This is the grip of a 7.5 kg air-powered strapping tool, which also covers the valve latch. Axes: x backward, y across, z up from the tool's sole, in mm.

It bolts to a flat valve block at x 88, 62 wide about y 24, with M4 threads at y −2 and 50, z 99.5 and 131. Two thumb levers turn on one 5 mm pin at x 95, z 85.5; their inner faces stand 24 apart about y 24. The latch's pivot, 3 × 12, lies in an open groove in the block at z 124 and must not fall out; the latch needs room to swing there. It is 4 thick, its upper arm rises along x 86.5 to z 154, and it tips back 6.5° about the pivot.

The air motor lies below. The packer squeezes it up toward the grip, and the handle ends that swing; allow 250 N. A spring 8.5 across pushes up at x 110, z 99 with up to 76 N; its foot, at z 70.5, moves 2.3 forward and 7.1 up with the motor. Gloved, oily hands, frequent knocks. Plan for 1,200 a year.

A gloved hand wants a rounded, light grip, and the loads are modest, so I cast it in aluminium A356 in a permanent die and paint it. Grip and latch cover are one piece, which saves a joint.

The grip is 23.4 mm wide. That leaves 0.3 mm to each thumb lever, and the reamed 5 mm hole through it carries their pin. Corners of 11 mm radius make it comfortable. It is hollow from below with walls of about 3.5 mm and 1.5° of draft, so the core draws straight out.

The front face is milled flat. It closes the groove over the latch's pivot, and a pocket 5 mm wide and 3 mm deep gives the latch room about its pivot. The pocket runs out through the cover's top at z 139, because the latch's arm tips back there to 86.5 + 15 × tan 6.5° = x 88.2 and would run 0.2 mm into a closed face. The screw heads sit on 3 mm of metal at the top and 9 mm at the bottom, in spot faces reached from behind. A 9 mm blind hole locates the spring. With the motor up, the spring leans forward: at the lower edge of the hollow's front wall, z 81, its front is at x 103.9, and it would run 0.7 mm into a wall at x 104.6. So the wall stands 2 mm further forward, at x 102.6, which still leaves 5 mm to the pin's hole. The underside arches over the front of the motor, and the far wall runs down beside it.

CAD program (FreeCAD, mm):

```python
"""Handle."""

import FreeCAD as App
import Part
from FreeCAD import Vector
from math import asin, atan2, cos, hypot, pi, radians, remainder, sin, tan

DRAFT = 1.5
MID_Y = 24  # middle of valve block, handle and motor
BLOCK_X = 88
BLOCK_W = 62
BLOCK_Z = 140
THUMB_AT = (95, 85.5)
THUMB_PIN = 5
CATCH_AT = (86.5, 124)
GRIP_W, GRIP_WALL, COVER_FOOT = 23.4, 3.5, 92.7
HANDLE_SCREWS = [(MID_Y + y, z) for z in (131, 99.5) for y in (-26, 26)]
HANDLE_SEATS = {131: 3, 99.5: 9}  # metal under each screw's head
ROCKER_SPRING_X, ROCKER_SPRING_SEATS = 110, (70.5, 99)

X = Vector(1, 0, 0)
Y = Vector(0, 1, 0)
Z = Vector(0, 0, 1)


def side(y):
    """The plane at y, seen from the side of smaller y: x to the right, z up."""
    return App.Placement(Vector(0, y, 0), App.Rotation(X, 90))


def mitre(x, y, before, after, inset):
    """The corner (x, y) between two headings, moved in by inset from both its sides."""
    scale = inset / (1 + cos(after - before))
    return x - (sin(before) + sin(after)) * scale, y + (cos(before) + cos(after)) * scale


def belt(plane, *wheels, inset=0):
    """The outline of a belt laid anticlockwise round circles (x, y, radius); a negative radius is a hollow."""
    headings = []
    for (x0, y0, r0), (x1, y1, r1) in zip(wheels, wheels[1:] + wheels[:1]):
        headings.append(atan2(y1 - y0, x1 - x0) - asin((r1 - r0) / hypot(x1 - x0, y1 - y0)))
    bends = []
    for (x, y, r), before, after in zip(wheels, headings[-1:] + headings[:-1], headings):
        if r == 0:
            points = [mitre(x, y, before, after, inset)]
        else:
            middle = before + remainder(after - before, 2 * pi) / 2
            points = [
                (x + sin(h) * (r - inset), y - cos(h) * (r - inset)) for h in (before, middle, after)
            ]
        bends.append([plane.multVec(Vector(px, py, 0)) for px, py in points])
    edges = []
    for bend, following in zip(bends, bends[1:] + bends[:1]):
        if len(bend) == 3:
            edges.append(Part.Arc(*bend).toShape())
        edges.append(Part.LineSegment(bend[-1], following[0]).toShape())
    return Part.Wire(edges)


def rounded(*corners):
    """The wheels of a belt that follows a polygon, its corners (x, y, fillet radius) anticlockwise."""
    wheels = []
    for (x0, y0, _), (x, y, r), (x1, y1, _) in zip(
        corners[-1:] + corners[:-1], corners, corners[1:] + corners[:1]
    ):
        before, after = atan2(y - y0, x - x0), atan2(y1 - y, x1 - x)
        if sin(after - before) < 0:
            r = -r
        wheels.append((*mitre(x, y, before, after, r), r))
    return wheels


def drafted(plane, wheels, taper, *heights):
    """A solid through the belt's outline at each height, narrowing away from the plane."""
    sections = []
    for height in heights:
        level = plane * App.Placement(Vector(0, 0, height), App.Rotation())
        sections.append(belt(level, *wheels, inset=abs(height) * tan(radians(taper))))
    return Part.makeLoft(sections, True, True)


APRON = App.Placement(Vector(185, MID_Y + 21.5, 70.5), App.Rotation(Y, -9.5)) * App.Placement(
    Vector(0, 0, 0), App.Rotation(X, 121)
)

# the grip is hollow from below; its front wall clears the rocker spring, which leans forward when the motor is up
channel_w = GRIP_W - 2 * GRIP_WALL + 1.6
channel = Part.Face(
    belt(
        side(MID_Y + channel_w / 2),
        (102, 60, 0),
        (222, 60, 0),
        (220, 102.5, 0),
        (130, 97, 0),
        (103, 97, 0),
    )
).extrude(Vector(0, -channel_w, 0))
channel = channel.makeFillet(
    7.5,
    [
        e
        for e in channel.Edges
        if abs(e.CenterOfMass.y - MID_Y) > 1 and e.CenterOfMass.z > 90
    ],
)
half_w = (GRIP_W - 2 * GRIP_WALL + 1.5) / 2
channel = channel.common(
    drafted(
        App.Placement(Vector(160, MID_Y, 60), App.Rotation()),
        [(-70, -half_w, 0), (70, -half_w, 0), (70, half_w, 0), (-70, half_w, 0)],
        DRAFT,
        0,
        50,
    )
)

grip = Part.Face(
    belt(
        side(MID_Y + GRIP_W / 2),
        (BLOCK_X + 2, 60, 0),
        (235, 60, 0),
        (235, 107, 0),
        (126, 126.5, -26),
        (BLOCK_X + 2, 136, 0),
    )
).extrude(Vector(0, -GRIP_W, 0))
grip = grip.makeFillet(
    11,
    [
        e
        for e in grip.Edges
        if abs(e.CenterOfMass.y - MID_Y) > 1
        and e.CenterOfMass.z > 95
        and 91 < e.CenterOfMass.x < 234
    ],
)
# the underside arches over the motor's lock ring
grip_outline = rounded(
    (BLOCK_X + 2.1, 80.7, 2),
    (103, 80.7, 2),
    (119, 86.5, 2),
    (132, 87.3, 2),
    (135, 79, 2),
    (225, 97.7, 2),
    (223, 140, 2),
    (BLOCK_X + 2.1, 140, 2),
)
grip = grip.common(
    drafted(side(MID_Y), grip_outline, 2, -(GRIP_W / 2 + 1), 0, GRIP_W / 2 + 1)
)

cover_outline = rounded(
    (BLOCK_X - 2, COVER_FOOT - 0.3, 0),
    (102.4, COVER_FOOT - 0.3, 0),
    (94.5, BLOCK_Z - 1, 3),
    (BLOCK_X - 2, BLOCK_Z - 1, 0),
)
cover = drafted(side(MID_Y), cover_outline, 1, -BLOCK_W / 2, 0, BLOCK_W / 2)

# the far wall runs down beside the motor
apron = drafted(
    APRON, [(-37, 5, 8), (30, 11, 14), (37, 22.5, 5), (-44, 27, 0)], 8, 0, -GRIP_WALL
)

handle = (
    grip.fuse(cover)
    .fuse(apron)
    .cut(channel)
    .cut(Part.makeBox(20, 200, 200, Vector(BLOCK_X - 20, MID_Y - 100, 0)))
)

# the latch's pocket runs from z 114 out through the cover's top, where the arm tips back
CATCH_POCKET = (40, 5, 3)  # length, width, depth
length, width, depth = CATCH_POCKET
pocket_foot = CATCH_AT[1] + 10 - length / 2
pocket_top = pocket_foot + length
left = Vector(BLOCK_X, MID_Y - width / 2, pocket_foot + width / 2)
right = Vector(BLOCK_X, MID_Y + width / 2, pocket_foot + width / 2)
pocket_sides = Part.makePolygon(
    [
        right,
        Vector(BLOCK_X, MID_Y + width / 2, pocket_top),
        Vector(BLOCK_X, MID_Y - width / 2, pocket_top),
        left,
    ]
)
pocket_end = Part.Arc(left, Vector(BLOCK_X, MID_Y, pocket_foot), right).toShape()
pocket = Part.Face(Part.Wire([pocket_end] + pocket_sides.Edges))
handle = handle.cut(pocket.extrude(Vector(depth, 0, 0)))

# screw holes, with room for the heads from behind
for y, z in HANDLE_SCREWS:
    handle = handle.cut(Part.makeCylinder(4.5 / 2, 15, Vector(BLOCK_X, y, z), X))
    handle = handle.cut(
        Part.makeCylinder(7.5 / 2, 9, Vector(BLOCK_X + HANDLE_SEATS[z], y, z), X)
    )

# rocker spring seat
handle = handle.cut(
    Part.makeCylinder(9 / 2, ROCKER_SPRING_SEATS[1] - 90, Vector(ROCKER_SPRING_X, MID_Y, 90), Z)
)

# thumb pin hole
handle = handle.cut(
    Part.makeCylinder(
        THUMB_PIN / 2,
        GRIP_W + 2,
        Vector(THUMB_AT[0], MID_Y - GRIP_W / 2 - 1, THUMB_AT[1]),
        Y,
    )
)

result = handle.removeSplitter()
Part.show(result)
```
